- Closes the centre of a robot's tool flange, so that chips and dust don't reach the screw heads and wires behind it.
- The recess is 31.5 mm H7 and 11.5 mm deep from the flange's face. At its bottom a ledge 0.5 mm wide surrounds a 30.5 mm pocket.
- Tools have a centring spigot that reaches up to 5 mm into the same recess.
- No load but its own weight and the shaking of a moving arm, in any position.
- A fitter must get it out from the front without marking the recess, and use it again.
- 500 a year.

With 11.5 mm of depth and 5 taken by the tool, 6.5 mm is left. I make the plug 5.5 mm thick, which leaves the outer 6 mm free.

It is turned from 6061 bar at 31.43 mm, a sliding fit that can't scratch its way in. An O-ring of 29 x 1.5 mm does the holding and the sealing. Its groove, 29 mm across and 2 mm wide, leaves 1.25 mm to the recess wall and so squeezes the cord by a sixth. That grips against shaking and still lets go to a steady pull.

For that pull there is a blind M3 thread in the middle: a fitter turns in any M3 screw and draws the plug out. The hole ends about 1 mm short of the back, so it lets no dust through. The ledge stops the plug at the right depth.

The part in CadQuery (millimetres):

```python
"""Flange plug. An O-ring holds and seals it; a screw in its blind thread draws it off the flange's screws.
Z points out of the flange: the ledge lies at z = 19.5, and the flange's face at z = 31."""

import math
import cadquery as cq

ISO_RECESS = 31.5
PLUG_Z = 19.5
PLUG_T = 5.5
PLUG_GROOVE_D = 29
PLUG_GROOVE_W = 2
PULLER = (3, 2)
PITCH = {2: 0.4, 2.5: 0.45, 3: 0.5, 4: 0.7, 5: 0.8, 6: 1}
PLAY = 0.07


def slope(degrees):
    return math.tan(math.radians(degrees))


def thread_depth(d, reach):
    """How deep a blind hole is tapped for a screw that reaches so far in."""
    return reach + 2 * PITCH[d]


def tapped(d, reach):
    """A blind tapped hole below z = 0, with its core hole and the drill's point."""
    core, depth = (d - PITCH[d]) / 2, thread_depth(d, reach)
    floor = depth + 2 * PITCH[d]
    return (
        cq.Workplane("XZ")
        .polyline([(0, 0), (d / 2, 0), (d / 2, -depth), (core, -depth), (core, -floor), (0, -floor - core * slope(20))])
        .close()
        .revolve(360, (0, 0, 0), (0, 1, 0))
    )


rim = (ISO_RECESS - PLAY) / 2
low = PLUG_Z + (PLUG_T - PLUG_GROOVE_W) / 2

groove = (
    cq.Workplane("XY", origin=(0, 0, low))
    .circle(ISO_RECESS / 2)
    .circle(PLUG_GROOVE_D / 2)
    .extrude(PLUG_GROOVE_W)
)

result = (
    cq.Workplane("XY", origin=(0, 0, PLUG_Z))
    .circle(rim)
    .extrude(PLUG_T)
    .edges("%CIRCLE")
    .chamfer(0.3)
    .cut(groove)
    .cut(tapped(*PULLER).translate((0, 0, PLUG_Z + PLUG_T)))
)
```
